A turning frame for glass panes runs in a bearing housing at the end of a box-shaped arm. One plate joins housing and arm, and also holds the lock and the end stops of the turn.

From the turning axis, seen from behind the arm with the plate upright:
- Arm: 100 mm square tube with 4 mm walls, welded to the rear face, centred.
- Housing: 80 mm tube through the plate, welded to it.
- Lock: spring plunger, thread M20 x 1.5, 80 mm from the axis, 22.5° below level on one side.
- Stops: two hardened dowels 8 x 16, 75 mm from the axis, 35.2° either side of the lowest point. They stand 6 mm out of the front face.
- A loose ring 5 mm thick turns against the front face. Its round head is 35 mm across and centred 60 mm from the axis. A pin in the frame's spindle, 50 mm from the axis, carries the head along until it meets a dowel, with up to 6.3 kN. So the frame turns 182° each way.

Rain; 120 a year.

The dowels decide the thickness. Of their 16 mm, 6 must stand out in front, so a 10 mm plate holds all the rest. The ring pushes them up to 3.5 mm ahead of the face, which makes their seats the hardest-worked spot. S355 is chosen for that, and the seats are to be proved with a loaded stop test.

The outline starts as the arm's square and grows lobes only where something sits outside it. The plunger's lobe has a 23 mm radius, 13 mm more than its thread. The dowel on the far side has 12 mm from its centre to the edge.

The housing's hole is 80.3 mm. Its weld goes on the rear only, inside the arm, because a bead in front would foul the ring.

The plate is laser-cut. The plunger's thread and the 7.98 mm dowel seats are made after welding, so that heat can't move them, and are kept free of zinc.

The part in FreeCAD (millimetres):

```python
"""Hub plate."""

import math
import FreeCAD as App
import Part
from FreeCAD import Vector

WELD_GAP = 0.15
HOUSING_D = 80
ARM = 100
TURN_LOCK_R = 80
TURN_STOPS = 8
HUB_PLATE_T = 10
TURN_RANGE, STOP_PIN, STOP_PIN_SEAT, SPINDLE_PIN_R = 182, (8, 16), 7.98, 50
RING_HEAD_R = 60
RING_HEAD_D = 35


def sin(angle):
    return math.sin(math.radians(angle))


def cos(angle):
    return math.cos(math.radians(angle))


def polar(length, angle):
    return length * cos(angle), length * sin(angle)


TURN_LOCK_AT = polar(TURN_LOCK_R, 180 + 180 / TURN_STOPS)
HEAD_TO_PIN = (RING_HEAD_D + STOP_PIN[0]) / 2
PLATE_PIN_R = math.sqrt(2 * (RING_HEAD_R**2 + HEAD_TO_PIN**2) - SPINDLE_PIN_R**2)


def beside_head(radius):
    """Degrees from the middle of the ring's head to a pin on this radius that touches it."""
    return math.degrees(math.acos((radius**2 + RING_HEAD_R**2 - HEAD_TO_PIN**2) / (2 * radius * RING_HEAD_R)))


RING_TRAVEL = TURN_RANGE - 180 + beside_head(SPINDLE_PIN_R)
PLATE_PINS = [polar(PLATE_PIN_R, 270 + side * (RING_TRAVEL + beside_head(PLATE_PIN_R))) for side in (-1, 1)]


def belt(*circles):
    """The outline of a belt laid anticlockwise round (x, y, radius) circles."""
    ways = []
    for (x0, y0, r0), (x1, y1, r1) in zip(circles, circles[1:] + circles[:1]):
        ways.append(math.degrees(math.atan2(y1 - y0, x1 - x0) - math.asin((r1 - r0) / math.hypot(x1 - x0, y1 - y0))) - 90)
    runs = []
    for k, (x, y, r) in enumerate(circles):
        turn = (ways[k] - ways[k - 1]) % 360
        runs.append([Vector(x, y, 0) + Vector(*polar(r, ways[k - 1] + turn * part), 0) for part in (0, 0.5, 1)])
    edges = []
    for run, following in zip(runs, runs[1:] + runs[:1]):
        edges.append(Part.Arc(*run).toShape())
        edges.append(Part.LineSegment(run[-1], following[0]).toShape())
    return Part.Face(Part.Wire(edges))


def hole(x, y, radius):
    return Part.makeCylinder(radius, HUB_PLATE_T + 2, Vector(x, y, -1))


corner = ARM / 2 - 2
outline = belt((corner, -corner, 10), (corner, corner, 10), (-corner, corner, 10), (*TURN_LOCK_AT, 23), (-30, -85, 18), (*PLATE_PINS[1], 12))
plate = outline.extrude(Vector(0, 0, HUB_PLATE_T))
plate = plate.cut(hole(0, 0, HOUSING_D / 2 + WELD_GAP))
plate = plate.cut(hole(*TURN_LOCK_AT, 10))
for pin in PLATE_PINS:
    plate = plate.cut(hole(*pin, STOP_PIN_SEAT / 2))

result = plate
Part.show(result)
```
